Air drawn from a waste bottle enters a vacuum pump's case through this connector: 38 L/min of free air with the inlet open, near room pressure. The flow falls to almost nothing at the deepest vacuum, 0.93 bar below the room.

The datum is the outer face of the case's flat top.

- **Above:** a silicone hose, 7 mm bore and 12 outside. Users push it on and pull it off by hand, with up to an estimated 45 N.
- **Through the top:** a 12.5 mm hole in 3 mm of plastic and 2 mm of steel.
- **Below:** an M12 x 1 nut, 6 mm thick, tightened from inside. The connector must be held from outside meanwhile.
- **Inside the case:** a polyurethane hose, 7 mm bore and 10 outside, fitted once.

The carrying handle starts 31 mm from the hole's axis. The top is wiped with ethanol. Quantity: 1,500 a year.

Two hoses and a wall meet here, so I turn one piece from acetal bar, 55 mm long, with a barb at each end. Turned teeth have no parting line across them that could leak.

Each barb has three teeth of 8.4 mm. They stretch the 7 mm hoses by 20%, which seals and holds them. The outer barb is 18 mm long and the inner one 12.

The bore is 4.5 mm. That leaves 1.25 mm of wall under the 7 mm roots, and 38 L/min passes at 0.000633 m³/s / 15.9 mm² = 40 m/s. A wider bore would slow the air but thin the barbs.

The M12 x 1 shank is 14 mm long. Top, plate and nut take 3 + 2 + 6 = 11, so the nut engages fully.

Above the case the collar has six milled flats, 15 mm across, for a spanner while the nut is tightened.

The part in OpenSCAD (millimetres):

```openscad
// Inlet barb.

$fn = 96;

INLET_D = 17;
INLET_FLATS = 15;
INLET_H = 11;
INLET_THREAD = 12;
INLET_SHANK = 14;
BARB_D = 8.4;
BARB_BORE = 4.5;
BARB_L = 18;
eps = 0.01;

// Three teeth, from the root at z to the tip, as (diameter, z).
function barb(z, crest = BARB_D, length = BARB_L) = [
    [crest - 1.4, z],
    for (k = [0:2]) each [
        [crest, z + length * (k + 0.3) / 3],
        [crest - 1.4, z + length * (k + 1) / 3]
    ]
];

function reversed(points) = [for (i = [len(points) - 1:-1:0]) points[i]];

INLET = [
    each reversed(barb(-INLET_SHANK, length = -12)),
    [INLET_THREAD - 1.2, -INLET_SHANK],
    [INLET_THREAD, 0.6 - INLET_SHANK],
    [INLET_THREAD, 0],
    [INLET_D, 0],
    [INLET_D, INLET_H - 1.5],
    [INLET_D - 3, INLET_H],
    each barb(INLET_H)
];

// A closed outline of (diameter, z), revolved about z.
module turned(points) {
    rotate_extrude()
        polygon([for (p = points) [p[0] / 2, p[1]]]);
}

module spindle(points, bore) {
    turned([
        [bore, points[0][1]],
        each points,
        [bore, points[len(points) - 1][1]]
    ]);
}

module hexagon(flats, z0, z1) {
    translate([0, 0, z0])
        cylinder(h = z1 - z0, r = flats / 2 / cos(30), $fn = 6);
}

intersection() {
    spindle(INLET, bore = BARB_BORE);
    hexagon(INLET_FLATS, INLET[0][1] - eps, INLET[len(INLET) - 1][1] + eps);
}
```
